- Right rear corner upright of a diamond growth machine's frame. It stands on a levelling foot and carries base and roof rails.
- Datum: the post's lower end, z = 0, on its axis.
- Foot: an M12 spindle that reaches 60 mm up into the post.
- Base rails, 45 x 90, meet its front and left faces, each with two M8 button-head screws in its end, at z = 49.5 and 94.5.
- Roof rails, 45 x 45, meet the same two faces with one such screw each, at z = 1362.5. The roof plate lies at z = 1385.
- Side and rear panels hang on twist-in blocks for an 8 mm slot, anywhere along those faces.
- Load: 600 kg machine rocking on two diagonal feet, 600 x 9.81 / 2 = 2.9 kN down.
- Indoors, dry. 12 a year.

The post needs joints on two faces and panel fixings anywhere between them. A 45 x 45 slotted profile in 6063-T6 gives both without a weld or a fixture, so I saw it to 1385 mm, then drill and tap it.

The rails' screw heads sit behind the slot's lips. A 7.5 mm hole runs through the post in line with each of the six screws, so that a key reaches its socket from the far side.

The lower end is tapped M12 in a hole 70 mm deep, which takes the 60 mm of spindle with room to spare. The lowest key holes cross this thread, so the base rails are tightened before the foot goes in.

About 700 mm² of section is left at those holes: 2900 / 700 = 4 MPa. Stiffness is ample too, since the full length would buckle only above 50 kN. The open lower end gets a 0.3 mm chamfer by hand.

The model, in CadQuery:

```python
"""Right rear post."""

import cadquery as cq

EDGE_BREAK = 0.3  # of the cut edges at the open lower end, dressed by hand
CELL, LIP, SLOT, SLOT_DEPTH, SLOT_FLOOR = 45, 4, 8.2, 14, 13.2
HALF = CELL / 2
POST_Z = 75
SILL_Z = 192
ROOF_Z = 1460
FOOT_HEIGHT = 135

length = ROOF_Z - POST_Z
rail_cores = [SILL_Z - CELL - HALF, SILL_Z - CELL + HALF, ROOF_Z - HALF]
key_holes = [(0, z - POST_Z) for z in rail_cores]


def slotted_profile(length):
    """A length of the slotted profile."""
    side = [(HALF, SLOT / 2), (HALF - LIP, SLOT / 2), (HALF - LIP, 10), (14, 10), (HALF - SLOT_DEPTH, SLOT_FLOOR / 2)]
    slot = cq.Workplane("XY").polyline(side + [(x, -y) for x, y in reversed(side)]).close().extrude(length)
    profile = cq.Workplane("XY").rect(CELL, CELL).extrude(length).edges("|Z").fillet(3)
    for angle in (0, 90, 180, 270):
        profile = profile.cut(slot.rotate((0, 0, 0), (0, 0, 1), angle))
    profile = profile.cut(cq.Workplane("XY").circle(3.4).extrude(length))
    return profile.cut(cq.Workplane("XY").rarray(33, 33, 2, 2).rect(8, 8).extrude(length))


post = slotted_profile(length).faces("<Z").edges().chamfer(EDGE_BREAK)

# for the key
for plane in ("YZ", "XZ"):
    post = post.cut(cq.Workplane(plane).workplane(offset=-HALF).pushPoints(key_holes).circle(7.5 / 2).extrude(CELL))

# for the foot
post = post.cut(cq.Workplane("XY").circle(12 / 2).extrude(FOOT_HEIGHT - POST_Z + 10))

result = post
```
